This is the top cover of a therapy cart, with the operator's console in one piece. Datum: floor, centreline, y rearward. 100 a year.

- Outline: sides 164 mm out at y = 0, spreading 1° rearward; ends at y = -392 and 445, corner radii 120 and 140.
- It sits on a steel plate at z = 620, held by M4 screws from below at (±145, -200), (±148, 10), (±152, 220), (0, -376), (0, 429). Deck at z = 800.
- A 116 mm robot arm rises at (82, 300). Its 130 mm mounting plate is already in place when the hood is lowered.
- Port ring at (-30, 40): spigot 176 mm, two 9.6 mm bayonet pegs on a 177 mm circle, 30° twist, sprung detents.
- Screen bezel, 215 × 163 mm, centred at (0, -262.5, 797), tilted 18° toward the front.
- Stop button (22 mm) at (-132, -192, 776) and start button (19 mm) at (-141, -226, 741), facing left and 14° upward.

Embers are handled nearby. People lean on it.

At 100 a year an injection tool this large can't be paid for, and a thermoformed shell would have no inward flange to screw to. I have it rotationally moulded as a closed shell in flame-retardant polypropylene, 5 mm thick. Routing the bottom open then leaves a 26 mm flange all round. Eight 5 mm holes in it take threaded inserts. Beside the arm the opening widens to a 134 mm circle, so the hood passes over the mounting plate.

The remaining openings are routed or drilled too, since a closed shell is moulded without any. The arm gets a 120 mm hole, 2 mm clear all round. The port's hole is 177 mm, with notches for the pegs and small seats in its edge for the detents.

The bezel lies in a recess 2.5 mm deep, on a 4 mm ledge. The console flares down into deck and walls, and each button has a flat seat moulded square to its axis. The deck's edges have a 45 mm radius.

CAD program (build123d, mm):

```python
"""Hood."""

import functools
import math
from types import SimpleNamespace
from build123d import *

GAP = 0.5


def around(circle, count, z=0, start=0, up=True):
    """Places on a bolt circle. Screws and drills go in along each place's -z."""
    return [Rot(0, 0, start + 360 * k / count) * Pos(circle / 2, 0, z) * Rot(0 if up else 180, 0, 0) for k in range(count)]


def radial(diameter, count, z=0, start=0):
    """Places round a cylinder, for screws that point at its axis."""
    return [Rot(0, 0, start + 360 * k / count) * Pos(diameter / 2, 0, z) * Rot(0, 90, 0) for k in range(count)]


def frame(origin, x, z):
    return Location(Plane(origin, x_dir=x, z_dir=z))


DECK = 800
ARM_X, ARM_Y, SHOULDER_OVER_DECK, SHOULDER_OVER_MOUNT = 82, 300, 73, 152
UPPER_ARM = 425
POSE = (4, 29.5, 92, -30, -13, -2)  # J1 to J6, from the upright arm
RING_WALL = 2.5
CAP_SPIGOT = 1.5
BOARD_T, SUPPORT_T, UPPER_STANDOFF, ENCODER_RING_T, ENCODER_HEAD_T, RING_NUT_T = 1.6, 2, 5, 3, 3, 2
ENCODER_SHIM = (6, 3, 1)  # DIN 988, 0 to 2 thick in steps of 0.1: chosen by depth gauge, it sets the output encoder's gap to 0.5 +-0.1
WAVE_WASHER_T, BEARING_LIP, SHAFT_FLAT, PLATE_SUNK, OUTPUT_PILOT_H = 0.8, 1.4, 1, 2, 3
PIN_Z = 4
STANDOFF_START, TUBE_SOCKET_ANGLE, MOTOR_ANGLE, SIGNAL_ANGLES = 60, 120, 210, (275, 85, 328)  # the last: brake, rotor encoder, output encoder
MOTOR_SOCKET = (5, 12, 8)
BUS_D = 2.5
WIRE_BEND = 3.3


def joint_size(**sizes):
    """Works the stack of a module out from its lengths, from the output face to the cap."""
    j = SimpleNamespace(**sizes)
    j.offset = j.branch - j.face
    j.cup_floor = j.face + j.spigot_length
    j.output = j.cup_floor + j.cup_floor_t
    j.reducer_rear = j.output + j.reducer_length
    j.seal_z = j.reducer_rear + GAP
    j.front_bearing = j.seal_z + j.seal[1] + GAP
    j.front_top = j.front_bearing + j.bearing[2]
    j.motor_z = j.front_top - (j.bearing_boss[1] if j.bearing_boss else 0)  # on a boss, the front bearing reaches into the winding
    j.stack_z = j.motor_z + GAP + j.winding
    j.plate_z = j.stack_z + j.stack + j.winding + GAP
    j.plate_top = j.plate_z + j.plate_t
    j.rear_floor = j.plate_z + PLATE_SUNK
    j.rear_bearing = j.plate_top - BEARING_LIP - WAVE_WASHER_T - j.bearing[2]
    j.brake_top = j.plate_top + j.brake[1]
    j.rotor_nut_z = j.brake_top + GAP + ENCODER_RING_T
    j.shaft_top = j.rotor_nut_z + RING_NUT_T
    j.shaft_tip = j.output + OUTPUT_PILOT_H + GAP
    j.board_z = j.plate_top + j.standoff
    j.board_top = j.board_z + BOARD_T
    j.support_z = j.board_top + UPPER_STANDOFF + ENCODER_SHIM[2]
    j.output_ring_z = j.support_z - ENCODER_HEAD_T - GAP - ENCODER_RING_T
    j.tube_nut_z = j.support_z + SUPPORT_T
    j.tube_bearing_z = j.tube_nut_z - j.tube_bearing[2]
    j.tube_top = j.tube_nut_z + RING_NUT_T
    j.ring_bore = j.barrel - 2 * RING_WALL
    j.cup_d = j.ring_bore + GAP
    j.head_d = j.cup_d - 2 * j.head_sunk  # the joint screws bear close to the spigot, so that they are sheared and not bent
    j.cap_seat = j.top - CAP_SPIGOT
    j.nose_d = j.bearing[0] - 1
    j.tip_d = j.nose_d - 2 * SHAFT_FLAT
    j.tube_nut_d = j.tube[0] + 2.8
    j.tube_bore = j.tube[0] - 2 * j.tube[1]
    j.spigot = Pos(j.branch, 0, 0) * Rot(0, 90, 0)  # the branch's face, z outward
    j.radial_start = 180 / j.screws
    j.spigot_holes = radial(j.spigot_d, j.screws, j.spigot_length / 2, j.radial_start)
    j.pin_hole = radial(j.spigot_d, 1, PIN_Z)[0]
    j.reducer_holes = around(j.reducer_circle, j.bolts, j.reducer_seat, 180 / j.bolts, up=False)
    j.output_holes = around(j.output_circle, j.bolts, j.output, up=False)
    j.output_dowel = around(j.output_circle, 1, j.output, 180 / j.bolts, up=False)
    j.plate_holes = around(j.plate_circle, 4, j.plate_z, 45)
    j.cap_holes = around(j.cap_circle, 4, j.cap_seat, 45)
    j.brake_holes = around(j.brake_circle, 3, j.plate_top)
    j.standoff_holes = around(j.standoff_circle, 3, j.plate_top, STANDOFF_START)
    j.lead_hole = around(2 * j.motor_lead_r, 1, j.plate_top, MOTOR_ANGLE)
    j.rotor_head_holes = [Rot(0, 0, a) * Pos(j.brake_circle / 2, 0, j.brake_top) for a in (42, 78)]
    j.output_head_holes = around((j.output_head_d + j.tube_bearing[1] + 1) / 2, 2, j.support_z, 30)
    j.way_x = math.sqrt(((j.rear_bore - j.way_d) / 2 - 0.1) ** 2 - j.way_y**2)
    j.cable_ways = [Pos(j.way_x, side * j.way_y, j.rear_floor) for side in (1, -1)]
    edge, deep = j.board_d / 2, j.harness_socket[0]
    over = lambda angle, r: Rot(0, 0, angle) * Pos(r, 0, j.board_top)  # every socket is on top of the board; the leads from below rise in notches of its rim
    j.harness_mouth = j.harness_rise - WIRE_BEND * BUS_D  # the plug of the incoming harness goes in from the side
    j.harness_sockets = [over(0, j.harness_mouth - deep / 2), over(TUBE_SOCKET_ANGLE, edge - deep / 2 - 2)]
    j.motor_socket = [over(MOTOR_ANGLE, edge - MOTOR_SOCKET[0] / 2 - 2)]
    j.signal_sockets = [over(angle, r) for angle, r in zip(SIGNAL_ANGLES, (edge - 6.5, edge - 6.5, j.output_head_d / 2 + 12))]
    j.stud = j.board_m + 2
    j.tie_r = j.output_head_d / 2 + 4.5
    j.tie = Rot(0, 0, TUBE_SOCKET_ANGLE) * Pos(j.tie_r, 0, j.support_z + SUPPORT_T)
    j.harness_foot = Vector(edge - deep / 2 - 2, 0, j.board_top + j.harness_socket[2])  # from its plug the harness rises through the tie to its bend over the tube
    j.harness_bend = Vector(-0.1 * j.tube[0], 0, j.cap_roof + GAP)
    return j


LARGE = joint_size(
    name="Large", barrel=116, top=64, end=-59, face=-74, branch_d=112, branch=64, blend=6,
    cap_top=84, cap_edge=79, dish_d=94, dish=2.5, cap_circle=104, cap_screw=(3, 20), cap_counterbore=6, cap_grip=14,
    cap_bore=96, cap_roof=79, spigot_d=80, spigot_length=13, spigot_bore=58, screws=8, radial_screw=(4, 12), head_sunk=11, bolts=12, cup_floor_t=5,
    pocket_d=34, pocket_z=11, pocket_x=44, way_d=9, way_y=6, rear_bore=106, boss_d=7.2, corner_r=5.5, bearing_boss=(46, 2),
    # The reducer's 87 Nm are rated at 2000 rpm. Slow work may average 140 Nm, which the motor holds for good: 2 Nm x 100 x 0.7.
    # The level arm asks 109 Nm of J2 with the head, and 135 Nm with 5 kg in its place.
    reducer="high-torque long-cup strain wave reducer size 25 100:1, 87 Nm rated, 140 average, 204 peak, hollow, with input bearing and crossed-roller output bearing", rated=87, peak=204,
    reducer_length=46, reducer_seat=-28, reducer_flange=(107, 10), reducer_d=85, flexspline_d=63, wave_length=12,
    reducer_circle=96, reducer_screw=(4, 20), output_circle=48, output_screw=(5, 12), output_pilot=28, dowel=(4, 8),
    bearing=(25, 37, 7), bearing_name="BEARING 6805", ring_split=28.8, seal=(32, 4), shaft_bore=19, shoulder_d=28, lip_d=31,
    tube=(17, 1.5), tube_grip=0.05, tube_bearing=(17, 23, 4), tube_bearing_name="6703",
    motor="frameless BLDC motor 80 x 34, 48 V 620 W, 2 Nm (6 peak), 3000 rpm", stator_d=80, stator_bore=49, stack=24, winding=5, motor_lead_r=36.5,
    plate_d=96, plate_t=6, plate_circle=88, plate_screw=(3, 12),
    brake=(64, 14), brake_name="spring-applied friction brake 24 V 9 W, 2 Nm", brake_circle=56, brake_screw=(3, 20),
    standoff=20, standoff_circle=84, board_m=3, board_d=94, rotor_ring_d=44, output_ring_d=30, output_head_d=36,
    wire_d=2.4, lanes=(-2.6, 0, 2.6), motor_lead_d=2, lead_hole_d=6, harness_rise=43.75, motor_notch=234,
    harness_socket=(7, 20, 8), harness_pins=((-7, 2.4), (-2.2, 2.4), (2, 0.9), (4.5, 0.9), (7, 0.9)), harness_amps=(35, 60),
    board_loads=(13, 21, 64),  # A to the motor, A to the joints beyond (all that the supply gives), ohms of the brake
    grams=dict(fixed=950, output=400, wave=150, stator=610, rotor=170, brake=240, disc=30, washer=1.2))
BASE_HEIGHT = SHOULDER_OVER_MOUNT + LARGE.face
CART_FRONT, CART_REAR, CART_HALF, CART_TAPER, FRONT_R, REAR_R = -392, 445, 164, 1, 120, 140
SEAM, SEAM_R, EDGE_R, HOOD_WALL, HOOD_FLANGE = 620, 6, 45, 5, 26
DECK_FALL_Y, DECK_FALL_R = -70, 190
DECK_SEAM_Y, DECK_SEAM_R, DECK_SEAM = 155, 173, (1.5, 1.2)
ARM_HOLE = LARGE.barrel + 4
CONSOLE_SLOPE = 18
CONSOLE = Pos(0, -262.5, 797) * Rot(CONSOLE_SLOPE, 0, 0)
CONSOLE_ROWS = [  # height over the screen, half width, reach to the front, reach to the rear, fullness in front, fullness behind
    (-202, 215, 330, 260, 4.4, 2.7), (-162, 195, 280, 255, 4.4, 2.7), (-127, 172, 232, 246, 4.4, 2.7), (-102, 157, 197, 234, 4.4, 2.7),
    (-82, 148, 168, 217, 4.3, 2.7), (-64, 143, 143, 192, 4, 2.7), (-49, 140, 126, 163, 3.6, 2.8), (-36, 139, 116, 141, 3.2, 2.9),
    (-25, 139.5, 114, 128, 3, 3), (-17, 141, 116, 122, 3, 3), (-10, 141, 116.5, 117.5, 3, 3), (-4.5, 138, 113.5, 113.5, 3, 3),
    (-1.2, 133, 108.5, 108.5, 3, 3), (0, 126, 101.5, 101.5, 3.1, 3.1)]  # the shallow dish inside the rim lies in the bezel
BEZEL = (108, 82, 48)
BEZEL_LIP = 4
BEZEL_SEAT = 2.5
STOP_AT, STOP_HOLE, STOP_SEAT = Pos(-132, -192, 776) * Rot(0, -76, 0), 22, 33
START_AT, START_HOLE, START_SEAT = Pos(-141, -226, 741) * Rot(0, -76, 0), 19, 27
PORT = Pos(-30, 40, DECK)
PORT_SPIGOT = 176
PORT_NOTCH, PORT_TWIST, PORT_LUGS = 10, 30, (90, 270)  # a bayonet under the deck, whose two pegs stop at the ends of their notches
PORT_CLICK = (4, 1.2, 24)
PORT_CLICK_SEAT = 2
MOUNT = DECK + SHOULDER_OVER_DECK - SHOULDER_OVER_MOUNT
ARM_PLATE_D = 130


def half_width(y):
    return CART_HALF + y * math.tan(math.radians(CART_TAPER))


HOOD_HOLES = [Pos(x, y, SEAM) * Rot(180, 0, 0) for x, y in [*((side * round(half_width(y) - 16), y) for y in (-200, 10, 220) for side in (1, -1)), (0, CART_FRONT + 16), (0, CART_REAR - 16)]]
BASE = Pos(ARM_X, ARM_Y, MOUNT)
SHOULDER = BASE * Pos(0, 0, SHOULDER_OVER_MOUNT) * Rot(0, 0, POSE[0])
UPPER = SHOULDER * Rot(0, POSE[1], 0) * Pos(0, -LARGE.offset, 0)
FORE = UPPER * Pos(0, LARGE.offset, UPPER_ARM) * Rot(0, POSE[2], 0)
LARGE.at = [SHOULDER * Rot(0, 0, -90), UPPER * frame((0, 0, 0), (0, 0, 1), (0, -1, 0)), UPPER * frame((0, 0, UPPER_ARM), (0, 0, -1), (0, -1, 0))]
ELBOW_IN = frame((0, -LARGE.branch, 0), (0, 0, 1), (0, -1, 0))
LARGE.out = [spigot * Pos(0, 0, -LARGE.face) for spigot in (BASE * Pos(0, 0, BASE_HEIGHT), LARGE.at[0] * LARGE.spigot, FORE * ELBOW_IN)]


def outline(*corners):
    """Half of a turned section, from (diameter, z) corners. A third number chamfers the corner, or rounds it if it is negative."""
    with BuildSketch(Plane.XZ) as half:
        with BuildLine():
            Polyline(*[(d / 2, z) for d, z, *_ in corners], close=True)
        make_face()
        for d, z, size in (corner for corner in corners if len(corner) == 3):
            vertex = half.vertices().sort_by_distance((d / 2, z, 0))[0]
            chamfer(vertex, size) if size > 0 else fillet(vertex, -size)
    return half.sketch


def turned(*corners):
    with BuildPart() as part:
        revolve(outline(*corners), Axis.Z)
    return part.part


def drill(places, diameter, depth, counterbore=None, countersink=None, above=1):
    """Plain holes. A counterbore is (diameter, height over the place); a countersink has its diameter at the place."""
    mouth = [(diameter, above)]
    if counterbore:
        mouth = [(diameter, 0), (counterbore[0], 0), counterbore]
    if countersink:
        mouth = [(diameter, (diameter - countersink) / 2), *(mouth[1:] if counterbore else [(countersink + 2 * above, above)])]
    tool = turned((0, -depth), (diameter, -depth), *mouth, (0, mouth[-1][1]))
    with Locations(*places):
        add(tool, mode=Mode.SUBTRACT)


def cart_plan(inset=0):
    with BuildSketch() as plan:
        Polygon(*[(side * (half_width(y) - inset), y) for side, y in ((1, CART_FRONT + inset), (1, CART_REAR - inset), (-1, CART_REAR - inset), (-1, CART_FRONT + inset))], align=None)
        fillet(plan.vertices().group_by(Axis.Y)[0], FRONT_R - inset)
        fillet(plan.vertices().group_by(Axis.Y)[-1], REAR_R - inset)
    return plan.sketch


def cushion(half_x, half_y, corner, inset=0):
    """The screen's outline: four shallow arcs with round corners."""
    with BuildSketch() as shape:
        Rectangle(3 * half_x, 3 * half_y)
        for way, half, radius in (((1, 0), half_x, 2.5 * half_x), ((0, 1), half_y, 7 * half_y)):
            for side in (1, -1):
                with Locations(Vector(*way) * side * (half - radius)):
                    Circle(radius - inset, mode=Mode.INTERSECT)
        fillet([v for v in shape.vertices() if abs(v.X) > 1 and abs(v.Y) > 1], corner - inset)
    return shape.sketch


def console_loft(inset):
    """The console's neck and rim, which flare out until they meet the cart's walls and deck; with inset, the face that far inside."""
    def section(height, half, front, rear, full_front, full_rear):
        for k in range(48):
            c, s = -math.sin(k * math.pi / 24), math.cos(k * math.pi / 24)
            reach, full = (rear, full_rear) if s > 0 else (front, full_front)
            r = (abs(c) ** full + abs(s) ** full) ** (-1 / full)
            yield Vector(half * r * c, reach * r * s, height)

    rows, wires = [list(section(*row)) for row in CONSOLE_ROWS], []
    for i, row in enumerate(rows):
        points = []
        for k, point in enumerate(row):
            up = Vector(0, 0, 1) if i == 0 else (point - rows[i - 1][k]).normalized() + (rows[i + 1][k] - point).normalized() if i + 1 < len(rows) else None
            points.append(point - ((row[(k + 1) % 48] - row[k - 1]).cross(up).normalized() if up else Vector(0, 0, 1)) * inset)
        wires.append(Wire([Edge.make_spline(points, periodic=True, parameters=list(range(49)))]))
    return CONSOLE * Solid.make_loft(wires)


def deck_body(inset):
    """The deck with its round edges; toward the front it falls away under the console."""
    with BuildPart() as deck:
        extrude(Pos(0, 0, SEAM - 60) * cart_plan(inset), DECK - SEAM + 60 - inset)
        with BuildSketch(Plane.YZ):
            with BuildLine():
                fall = CenterArc((DECK_FALL_Y, DECK - DECK_FALL_R), DECK_FALL_R - inset, 90, 80)
                Polyline(fall @ 1, fall @ 1 + (fall % 1) * 120, (2 * CART_FRONT, SEAM - 100), (2 * CART_FRONT, DECK + 10), (DECK_FALL_Y, DECK + 10), fall @ 0)
            make_face()
        extrude(amount=2 * CART_HALF, both=True, mode=Mode.SUBTRACT)
        walls = [edge for face in deck.faces() if abs(face.normal_at().Z) < 0.001 for edge in face.edges()]
        fillet([e for e in walls if walls.count(e) == 1 and e.center().Z > SEAM - 50], EDGE_R - inset)
    return deck.part


@functools.cache
def hood_skin(inset=0):
    """The hood as a solid; with inset, the room inside its wall."""
    with BuildPart() as skin:
        add(console_loft(inset))
        extrude(Pos(0, 0, SEAM - 60) * cart_plan(inset), 400, mode=Mode.INTERSECT)
        add(deck_body(inset))
        split(bisect_by=Plane.XY.offset(SEAM + inset), keep=Keep.TOP)
        fillet(skin.edges().group_by(Axis.Z)[0], SEAM_R - inset)
        for at, seat in ((STOP_AT, STOP_SEAT), (START_AT, START_SEAT)):  # flat seats for the buttons
            with Locations(at):
                add(turned((0, -inset), (seat + 1.2 * inset, -inset, -1.5 - inset), (seat + 20 + 2.4 * inset, 20), (0, 20)), mode=Mode.SUBTRACT)
    return skin.part


def hood_opening():
    with BuildSketch() as opening:
        add(cart_plan(HOOD_FLANGE))
        with Locations((ARM_X, ARM_Y)):
            Circle(ARM_PLATE_D / 2 + 2)
        fillet([v for v in opening.vertices() if abs(math.hypot(v.X - ARM_X, v.Y - ARM_Y) - ARM_PLATE_D / 2 - 2) < 0.01 and abs(v.Y - ARM_Y) > 1], 10)
    return opening.sketch


DECK_SEAM_ANGLES = (80, 145)


def port_notches():
    """On the edge of the port's hole: the ways of the bayonet's pegs, and the seats of its detents."""
    edge, (width, _, angle) = (PORT_SPIGOT + 1) / 2, PORT_CLICK
    with BuildSketch() as notches:
        for lug in PORT_LUGS:
            SlotArc(Edge.make_circle(edge, Plane.XY, lug - PORT_TWIST, lug), PORT_NOTCH)
            with PolarLocations(edge, 1, lug + angle):
                SlotCenterToCenter(PORT_CLICK_SEAT, width)
    return notches.sketch


with BuildPart() as part:
    add(hood_skin())
    add(hood_skin(HOOD_WALL), mode=Mode.SUBTRACT)
    extrude(Pos(0, 0, SEAM) * hood_opening(), HOOD_WALL + 1, mode=Mode.SUBTRACT)
    drill(HOOD_HOLES, 5, HOOD_WALL + 1)
    drill([Pos(ARM_X, ARM_Y, DECK)], ARM_HOLE, 25)
    drill([PORT], PORT_SPIGOT + 1, 12)
    extrude(PORT * port_notches(), 12, both=True, mode=Mode.SUBTRACT)
    extrude(CONSOLE * Pos(0, 0, -BEZEL_SEAT) * cushion(*BEZEL), 5, mode=Mode.SUBTRACT)
    extrude(CONSOLE * Pos(0, 0, -2 * HOOD_WALL) * cushion(*BEZEL, BEZEL_LIP), 10, mode=Mode.SUBTRACT)
    drill([STOP_AT], STOP_HOLE + 0.3, HOOD_WALL + 1)
    drill([START_AT], START_HOLE + 0.2, HOOD_WALL + 1)
    with BuildSketch(Plane.XY.offset(DECK)):  # the seam across the deck is a routed groove
        SlotArc(Edge.make_circle(DECK_SEAM_R, Plane((0, DECK_SEAM_Y, 0)), *DECK_SEAM_ANGLES), DECK_SEAM[0])
    extrude(amount=DECK_SEAM[1], both=True, mode=Mode.SUBTRACT)

result = part.part
```
